Behind a robot's base, cables pass from an electrical box into the base through a 76 × 60 mm opening. Your part shuts that opening round the cables and seals the joint between the two castings, against dust and splashing water.

The facing pads are about 112 × 78 mm and end up 2 mm apart. From the opening's centre, x sideways and y down, four M6 screws pass at x = ±47, y = −30 and +22. A corrugated conduit, 38.6 mm outside, passes at the centre. A 4 mm earth wire passes at (−27, 0).

Both lines already have their plugs and lugs on when they are laid in, and none of these goes through a hole of its cable's size. The conduit hardly moves in use. Some oil mist is likely. One per robot, 400 robots a year.

One sheet can do both jobs if it runs across the opening as a diaphragm as well as round its edge. I cut it from NBR, which stands oil mist. It is 112 × 78 mm and 2.5 thick, so the 2 mm gap squeezes it by a fifth.

The centre hole is 38.3 mm and the wire's is 3.8, both slightly under size, so the rubber grips what passes.

Nothing can be threaded through, so a slit runs from the left edge through the wire's hole and on into the conduit's. Both holes lie on that one line, and the gasket slips over wire and conduit from the side. Where the slit crosses the rim the castings press it shut. Inside the opening nothing does: 9 mm outside the wire and 6 mm between wire and conduit stay open by the 0.2 mm of the cut, and the sheet alone would let dust and water through there. So on the assembly drawing I call for a bead of oil-resistant, neutral-cure sealant, about 5 mm wide, along these 15 mm, from the casting's edge past the wire to the conduit. It is laid from inside the box once the screws are tight, and renewed whenever the gasket is disturbed.

Four 7 mm holes clear the M6 screws. The outline is laser-cut, slit included, and no tool is needed.

The part in build123d (millimetres):

```python
"""Port gasket. Shuts the port. It is slit from one side, and slipped over earth wire and conduit."""

from types import SimpleNamespace as Sizes
from build123d import *

GASKET = 2
PORT_HALF = 56
PORT_SCREWS = [(x, z) for x in (-47, 47) for z in (-30, 22)]
CUT = Mode.SUBTRACT


def oblong(w, h, r=0, at=((0, 0),), angle=0):
    with BuildSketch() as sketch:
        with Locations(*at):
            if 2 * r >= h:
                SlotOverall(w, h, rotation=angle)
            elif r:
                RectangleRounded(w, h, r, rotation=angle)
            else:
                Rectangle(w, h, rotation=angle)
    return sketch.sketch


def discs(d, at=((0, 0),), bore=0):
    with BuildSketch() as sketch:
        with Locations(*at):
            Circle(d / 2)
            if bore:
                Circle(bore / 2, mode=CUT)
    return sketch.sketch


def slab(sketch, start, end, plane=Plane.XY, mode=Mode.ADD, taper=0):
    """Extrudes a sketch between two heights above a plane."""
    faces = [plane.offset(start) * (f if f.normal_at().Z * (end - start) > 0 else -f) for f in sketch.faces()]
    extrude(faces, abs(end - start), taper=taper, mode=mode)


def rod(d, start, end, plane=Plane.XY, mode=Mode.ADD, at=((0, 0),), bore=0):
    slab(discs(d, at, bore), start, end, plane, mode)


LOOP_CLAMP = Sizes(bore=38.6, width=30, height=52, pitch=53, ribs=())
PORT_EARTH = (-27, 0)

with BuildPart() as gasket:
    slab(oblong(2 * PORT_HALF, 78, 10), 0, GASKET + 0.5)
    rod(LOOP_CLAMP.bore - 0.3, 0, 3, mode=CUT)
    rod(3.8, 0, 3, mode=CUT, at=[PORT_EARTH])
    slab(oblong(PORT_HALF, 0.2, at=[(-PORT_HALF / 2 - 1, 0)]), 0, 3, mode=CUT)  # inside the opening, a bead of sealant closes it after fitting
    rod(7, 0, 3, mode=CUT, at=PORT_SCREWS)

result = gasket.part
```
